- Job: close the top of a hand press's screw and clamp the arm's hub down on the screw's collar. It passes no torque to the arm.
- Hub: flat top face, 30 mm across, with a 12 mm square hole in the middle.
- Screw: its square ends 1 mm below the hub's top. From there an M6 stud rises, ending 9 mm above the hub's top.
- Room: up to 70 mm above the hub.
- Setting: the highest point of a press on a shop counter, in view of customers and within reach of the operator's hand, so it should be ornamental and have no sharp points.
- Quantity: 2,000 a year.

This is a cap nut and an ornament in one, so I turn it from brass bar as an acorn and polish it.

The base is 18 mm across. The square hole measures 17 mm over its corners, so the base covers it and bears on the hub all round. The M6 thread is 11 mm deep in a hole drilled 13.5 mm deep. The stud enters 9 mm, so the finial seats on the hub before the stud bottoms.

The waist is the thinnest place: 10.6 mm across, which leaves 2.3 mm of brass round the thread. Above it the acorn swells and closes in a rounded top, 34.5 mm high in all. There are no spanner flats to spoil the shape. It is tightened by hand, and thread locker keeps it there.

The part in OpenSCAD (millimetres):

```openscad
// Finial.

$fn = 96;

STUD_M = 6;
FINIAL_H = 34.5;
FINIAL_TAP = 11;
FINIAL_DRILL = 13.5;

ARC_STEPS = 32;
eps = 0.01;

// Points between a and b on an arc of radius |r|, without its ends.
// Going from a to b, it bulges to the left for r > 0, to the right for r < 0.
function radius_arc(a, b, r) =
    let (
        chord = b - a,
        len = norm(chord),
        left = [-chord[1], chord[0]] / len,
        centre = (a + b) / 2 - sign(r) * sqrt(r * r - len * len / 4) * left,
        start = atan2(a[1] - centre[1], a[0] - centre[0]),
        sweep = -sign(r) * 2 * asin(len / 2 / abs(r))
    )
    [for (i = [1 : ARC_STEPS - 1])
        let (t = start + sweep * i / ARC_STEPS)
        centre + abs(r) * [cos(t), sin(t)]];

// A blind M6 hole, sunk from z = 0 toward +z, with the drill's point.
module blind_hole(d, tap_depth, drill_depth) {
    core = (d - 1) / 2;
    rotate_extrude()
        polygon([
            [0, -eps], [d / 2, -eps], [d / 2, tap_depth], [core, tap_depth], [core, drill_depth],
            [0, drill_depth + core * tan(31)]
        ]);
}

module finial() {
    difference() {
        rotate_extrude()
            polygon(concat(
                [[0, 0], [9, 0], [9, 4], [8.5, 4.5]],
                radius_arc([8.5, 4.5], [5.6, 11.7], 6),
                [[5.6, 11.7], [6.5, 12.6], [6.5, 13.2], [5.9, 14.2]],
                radius_arc([5.9, 14.2], [7.9, 22.3], -7.2),
                [[7.9, 22.3], [7.1, 23], [6.7, 28]],
                radius_arc([6.7, 28], [0, FINIAL_H], -6.7),
                [[0, FINIAL_H]]
            ));
        blind_hole(STUD_M, FINIAL_TAP, FINIAL_DRILL);
    }
}

finial();
```
